Turning this nut raises and lowers the electrode of a vacuum capacitor. The nut stays at its height; a stainless M8 × 1 screw with a hard carbon coating moves through it by 14.3 mm without turning.

Heights are from the upper face of the thrust bearing that carries the nut. The bearing has a 10 mm bore, is 5.5 mm high and 18 mm across. Bearing and nut sit in an 18.2 mm bore that ends at +33.

At its lowest the screw ends at +6.5. A flanged stop screw in its end, 9.4 mm across and 2.2 mm high, must be stopped there. A shaft with a 9.98 mm plug, 9 mm long, enters from above; its collar rests at +33. A 2 mm spring pin, 16 mm long, crosses both at +27.

The screw pulls down with up to 180 N, always the same way. Expect 0.18 N m, grease, about 160 °C and 40,000 full strokes. Yearly need: 1,000.

The thread slides under load for 40,000 strokes, so the nut is tin bronze, CuSn12, against the hard coated screw. It is turned.

The thread is 10 long. At 180 N its ten turns carry about 180 / (π × 7.35 × 0.54 × 10) = 1.4 MPa. The pull never reverses, so one plain nut is enough and nothing is needed to take up play.

Above the thread the bore opens to 10. The step lies at +6.5 and stops the flanged screw. The same bore gives that screw its travel and then takes the shaft's plug.

Below, a 9.98 spigot 3.5 long centres the nut in the bearing, and the 16 mm body's shoulder rests on the race. Only a 4 mm land at the top, 18.12 across, runs in the surrounding bore. Spigot and land are far apart and hold the nut upright with little rubbing.

The cross hole is in the 16 mm body just below the land, so the 16 mm pin ends flush.

CAD program (OpenSCAD, mm):

```openscad
// Adjusting nut. z = 0 is the spigot's lower end, 3.5 below the bearing's upper face.

$fn = 96;

EDGE = 0.3;  // broken edges
COATED_PLAY = 0.08;
BODY_H = 115;
FIXED_T = 9;
STRIP_H = 14;
END_GAP = 2.2;
STRIP_SUNK = 0.3;
STROKE = 14.3;
OVERLAP = STRIP_H - STRIP_SUNK - END_GAP;
MOVING_Z = FIXED_T + OVERLAP + 2 * END_GAP;
MOVING_T = 2;
CUFF = 1.5;
CUFF_LEAD_IN = 0.8;
SOCKET_H = 2;
SEAT = CUFF + CUFF_LEAD_IN;
BELLOWS_Z = MOVING_Z + MOVING_T;
TUBE_L = 52;
SPANNER_H = 3;
TUBE_Z = BELLOWS_Z + SEAT - SOCKET_H;
TUBE_TOP = TUBE_Z + TUBE_L;
LEAD_D = 8;
BOSS_BORE = 18.2;
BOSS_TOP = BODY_H + 22;
FLOOR_T = 2;
FLOOR_Z = TUBE_TOP + SPANNER_H + STROKE;  // underside of the floor that carries the bearing; it stops the screw at the top of its stroke
BEARING_BORE = 10;
BEARING_H = 5.5;
BEARING_Z = FLOOR_Z + FLOOR_T;
NUT_D = 16;
NUT_SPIGOT = 3.5;
NUT_THREAD_L = 10;
NUT_BORE = 10;
NUT_LAND = 4;
NUT_Z = BEARING_Z + BEARING_H - NUT_SPIGOT;
NUT_L = BOSS_TOP - NUT_Z;
SHAFT_PLAY = 0.02;
CROSS_PIN_D = 2;
CROSS_PIN_Z = BOSS_TOP - 6;

land = BOSS_BORE - COATED_PLAY;  // the land runs greased in the boss
spigot = BEARING_BORE - SHAFT_PLAY;

module nut_profile() {
    polygon([
        [LEAD_D / 2, 0],
        [spigot / 2 - EDGE, 0],
        [spigot / 2, EDGE],
        [spigot / 2, NUT_SPIGOT],
        [NUT_D / 2, NUT_SPIGOT],
        [NUT_D / 2, NUT_L - NUT_LAND],
        [land / 2 - EDGE, NUT_L - NUT_LAND],
        [land / 2, NUT_L - NUT_LAND + EDGE],
        [land / 2, NUT_L - EDGE],
        [land / 2 - EDGE, NUT_L],
        [NUT_BORE / 2 + EDGE, NUT_L],
        [NUT_BORE / 2, NUT_L - EDGE],
        [NUT_BORE / 2, NUT_THREAD_L],
        [LEAD_D / 2, NUT_THREAD_L]
    ]);
}

module nut() {
    difference() {
        rotate_extrude() nut_profile();
        // cross pin hole, through both walls
        translate([0, 0, CROSS_PIN_Z - NUT_Z])
            rotate([0, 90, 0])
                cylinder(d = CROSS_PIN_D, h = NUT_D + 2, center = true);
    }
}

nut();
```
